We need the beam of a linear axis, 300 a year. Heights are from the bed, widths from the centreline.

- Two rails, 15 wide and 632 long, undersides at 40, centred at ±40; 16 M3 screws each, 40 apart.
- Screw axis at 22.5. Round it travels a 32 x 31 driver whose 7 mm neck rises through the top. A bearing housing, 42 round with 32 flats, needs 0.5 all round.
- Cover strip, 12 wide, underside at 42.5. Its barbs spread to 8.6 and catch 1.2 lower.
- Over the top run the driver's yoke, 42 wide, underside at 44.5, and from ±21.5 outward the slide and its guide blocks, undersides at 44.
- M5 slot nuts (slot 5): in the underside at ±40, and in both sides at 20.
- Sensor for T-slot 8, in the sides at 36.3.
- End caps: M4 screws at (±55.5, 8) and (±49.5, 34); 4 mm dowels at (±33, 35.5).

It carries 24 kg, and 2.2 kN lengthwise in a crash. One fitter lifts the whole axis.

The section is the same from end to end and full of grooves, so I extrude it in 6063-T6; 190 m a year pays for the die. It is 633 long, 120 wide and 44 high. The top falls from 44 in the middle to 42 at ±24, which clears the yoke by 0.5 mm and the slide by 1.7.

The channel is a 46 mm circle cut to 33 high, which gives the housing its 0.5 mm above and below. Two closed chambers, 24.5 x 21, take out weight under the rails. Above them 9.75 mm of metal is left for the M3 threads, which run through into the chamber, so no tap bottoms.

Rail seats, slot and strip seat are milled in one set-up, because extrusion alone won't hold the rails parallel. Each seat is 15.6 wide: the rail lies against the inner shoulder, and the spare 0.6 is outside. The slot is 8 wide, with 0.9 mm lips. That leaves the barbs 0.3 mm to spare, so a thick strip still clips in.

The end holes are drilled in a jig. The dowel holes are then reamed to 3.98, so that the pins press in.

The model, in build123d:

```python
"""Profile."""

from build123d import *

PITCH = {2.5: 0.45, 3: 0.5, 4: 0.7, 5: 0.8}
CORE = {2.5: 2.05, 3: 2.5, 4: 3.3, 5: 4.2}  # tap drills
RUN_OUT = 2  # pitches of core hole below a blind thread
DOWEL_D = 4
DOWEL_GRIP = 0.02
LENGTH, WIDTH = 633, 120
AXIS_Z = 22.5  # the screw's axis
LEDGE_Z, CROWN_Z = 42, 44
CROWN_TOP_W, CROWN_FOOT_W = 16, 48
PROFILE_CORNER_R = 1.5
CHANNEL_D, CHANNEL_H = 46, 33  # the screw's channel
SLOT_W, SLOT_LIP, UNDERCUT_W = 8, 0.9, 9.5  # under the band, whose barbs snap beneath the lips
VOID_Y, VOID_Z, VOID_W, VOID_H, VOID_R = 38.75, 19.75, 24.5, 21, 4  # two hollow chambers
T_SLOT = (5.2, 1.8, 11, 6.3)  # slot 5 for M5 slot nuts: opening, lip, inner width, depth
SIDE_SLOT_Z = 20
FOOT_SLOT_Y = 40  # two slots in the underside
SENSOR_SLOT = (5.2, 1.4, 6.6, 5.6)  # T-slot 8 for cylinder sensors: opening, lip, inner width, depth
SENSOR_Z = 36.3
SLOT_R = 0.5
RAIL_Y, RAIL_Z = 40, 40
RAIL_W = 15
RAIL_H = 10
RAIL_PITCH, RAIL_HOLES = 40, 16
RAIL_SEAT_W = 15.6  # the rail lies against the inner shoulder
RAIL_SEAT_Y = RAIL_Y + (RAIL_SEAT_W - RAIL_W) / 2
CAP_THREAD = 12
PROFILE_DOWEL_DEPTH = 6
BAND_W, BAND_T, BAND_PROUD = 12, 1.8, 0.3  # a clip-in strip for slot 8; it stands proud of the crown, so that the passing slide presses it home
BAND_TOP = CROWN_Z + BAND_PROUD
BAND_Z = BAND_TOP - BAND_T
BAND_SEAT_W = BAND_W + 0.4
RAIL_XS = [(k - (RAIL_HOLES - 1) / 2) * RAIL_PITCH for k in range(RAIL_HOLES)]
RAIL_THREADS = [(x, y) for y in (-RAIL_Y, RAIL_Y) for x in RAIL_XS]
CAP_SCREWS = [(-55.5, 8), (-49.5, 34), (49.5, 34), (55.5, 8)]
CAP_DOWELS = [(-33, 35.5), (33, 35.5)]
DOWN = (Align.CENTER, Align.CENTER, Align.MAX)


def facing(way, at, points):
    """Places on the face at this coordinate that looks this way; points give the other two coordinates, in order."""
    k = "XYZ".index(way[1])
    normal = [float(way[0] + "1") * (i == k) for i in range(3)]
    return Locations(*[Plane((*p[:k], at, *p[k:]), z_dir=normal).location for p in points])


def blind_hole(d, depth):
    Cylinder(d / 2, depth, align=DOWN, mode=Mode.SUBTRACT)


def tapped_hole(size, depth):
    blind_hole(size, depth)
    blind_hole(CORE[size], depth + RUN_OUT * PITCH[size])


def t_slot(opening, lip, inner_w, depth):
    """A T-slot that opens toward -y, with its mouth on y = 0."""
    with BuildSketch() as slot:
        Rectangle(opening, 2 * lip + 1)
        with Locations((0, (lip + depth) / 2)):
            RectangleRounded(inner_w, depth - lip, SLOT_R)
    return slot.sketch


def profile_section(seat_stock=0, slot=True):
    """The extrusion; the die leaves seat_stock in the rail seats, and a web where the slot and the band's seat are milled."""
    with BuildSketch() as section:
        with BuildLine():
            Polyline((0, 0), (WIDTH / 2, 0), (WIDTH / 2, LEDGE_Z), (CROWN_FOOT_W / 2, LEDGE_Z), (CROWN_TOP_W / 2, CROWN_Z), (0, CROWN_Z), close=True)
        make_face()
        fillet(section.vertices().group_by(Axis.X)[-1], PROFILE_CORNER_R)
        with Locations((RAIL_SEAT_Y, RAIL_Z + seat_stock)):
            Rectangle(RAIL_SEAT_W - 2 * seat_stock, RAIL_H, align=(Align.CENTER, Align.MIN), mode=Mode.SUBTRACT)
        with Locations((VOID_Y, VOID_Z)):
            RectangleRounded(VOID_W, VOID_H, VOID_R, mode=Mode.SUBTRACT)
        with Locations((FOOT_SLOT_Y, 0), Location((WIDTH / 2, SIDE_SLOT_Z), 90)):
            add(t_slot(*T_SLOT), mode=Mode.SUBTRACT)
        with Locations(Location((WIDTH / 2, SENSOR_Z), 90)):
            add(t_slot(*SENSOR_SLOT), mode=Mode.SUBTRACT)
        mirror(about=Plane.YZ)
        with Locations((0, AXIS_Z)):
            add(flatted_circle(CHANNEL_D, CHANNEL_H), mode=Mode.SUBTRACT)
            RectangleRounded(UNDERCUT_W, BAND_Z - SLOT_LIP - AXIS_Z, SLOT_R, align=(Align.CENTER, Align.MIN), mode=Mode.SUBTRACT)
        if slot:
            with Locations((0, CROWN_Z)):
                Rectangle(SLOT_W, CROWN_Z - AXIS_Z, align=(Align.CENTER, Align.MAX), mode=Mode.SUBTRACT)
                Rectangle(BAND_SEAT_W, CROWN_Z - BAND_Z, align=(Align.CENTER, Align.MAX), mode=Mode.SUBTRACT)
    return section.sketch


def flatted_circle(d, flats):
    with BuildSketch() as shape:
        Circle(d / 2)
        Rectangle(2 * d, flats, mode=Mode.INTERSECT)
    return shape.sketch


with BuildPart() as profile:
    extrude(Plane.YZ.offset(-LENGTH / 2) * profile_section(), amount=LENGTH, dir=(1, 0, 0))
    with facing("+Z", RAIL_Z, RAIL_THREADS):
        blind_hole(3, RAIL_Z - VOID_Z)  # M3, through into the chamber
    for way, x in (("-X", -LENGTH / 2), ("+X", LENGTH / 2)):
        with facing(way, x, CAP_SCREWS):
            tapped_hole(4, CAP_THREAD)
        with facing(way, x, CAP_DOWELS):
            blind_hole(DOWEL_D - DOWEL_GRIP, PROFILE_DOWEL_DEPTH)

result = profile.part
```
